Each toy robot rolls on a pair of these wheels, so 200,000 are needed a year. The datum is a shoulder, 2.8 mm across, on a steel axle; beyond it the axle is 2 mm thick and knurled, and a fixed bearing face of the acetal wheel case stands 6.2 mm from the shoulder, with a relief 4.1 mm across and 0.5 deep round the axle. The wheel carries a soft TPE tyre, 26 mm outside, 4.8 wide and with a free bore of 20.5 mm, which must neither creep round nor walk off; a child leaning on the toy puts 16 N on the wheel, and the drive can put up to 49 mN·m through it.

The outer hub face rubs on the wheel case, so I choose acetal for its low friction and mould it. The case is acetal too, and the two alike wear faster and can squeak, so that face needs a little grease at assembly, kept off the tyre.

The rim is 21 mm across, which stretches the tyre by 0.5 mm. Stretch alone may let a soft tyre creep, so six lugs, 4 mm long, 1.6 wide and 0.7 high, stand round the middle of the rim and enter pockets in the tyre. At 49 mN·m they share about 4.5 N, and they also keep the tyre from walking sideways.

The bore is 0.05 mm under the axle and grips the knurl. The hub stops on the shoulder, so the track needs no gauge. The wheel is 5.6 mm wide, and a 0.4 mm boss on its outer face leaves 0.2 mm to the bearing. Only that boss can rub, at a small radius where drag costs little. The gate's mark round the bore runs in the relief. A 1.4 mm web joins hub and rim and avoids a thick section.

CAD program (CadQuery, mm):

```python
"""Drive wheel. z = 0 is the hub's inner end, which stops on the axle's shoulder. Only the boss on its outer face runs against the bearing."""

import cadquery as cq

SHAFT_D = 2
SEAT_LEAD = 0.15
PRESS_FIT = 0.05
PRESS_BORE = SHAFT_D - PRESS_FIT
HUB_FACE_R = 2.8
WHEEL_WIDE = 5.6
WHEEL_BOSS = 0.4
RIM_D = 21
RIM_LUGS, RIM_LUG = 6, (0.7, 4, 1.6)  # high, long and wide


def rim_lugs(middle, radius):
    """The lugs round the middle of a rim, which key the tyre and keep it from walking off."""
    high, long, wide = RIM_LUG
    return (
        cq.Workplane("XY")
        .workplane(offset=middle - wide / 2)
        .polarArray(radius - 0.6, 0, 360, RIM_LUGS)
        .rect(high + 0.6, long, centered=(False, True))
        .extrude(wide)
    )


rim, web, bore = RIM_D / 2, WHEEL_WIDE - 1.4, PRESS_BORE / 2
wheel = (
    cq.Workplane("XZ")
    .polyline([
        (bore + SEAT_LEAD, 0), (2.5, 0), (2.6, web), (rim - 1.4, web), (rim - 1.3, 0), (rim - 0.3, 0), (rim - 0.02, 0.3), (rim, (WHEEL_WIDE + RIM_LUG[2]) / 2),
        (rim - 0.02, WHEEL_WIDE - 0.3), (rim - 0.3, WHEEL_WIDE), (HUB_FACE_R + 0.3, WHEEL_WIDE), (HUB_FACE_R, WHEEL_WIDE + WHEEL_BOSS),
        (bore, WHEEL_WIDE + WHEEL_BOSS), (bore, SEAT_LEAD),
    ])
    .close()
    .revolve(360, (0, 0, 0), (0, 1, 0))
    .union(rim_lugs(WHEEL_WIDE / 2, rim))
)

result = wheel
```
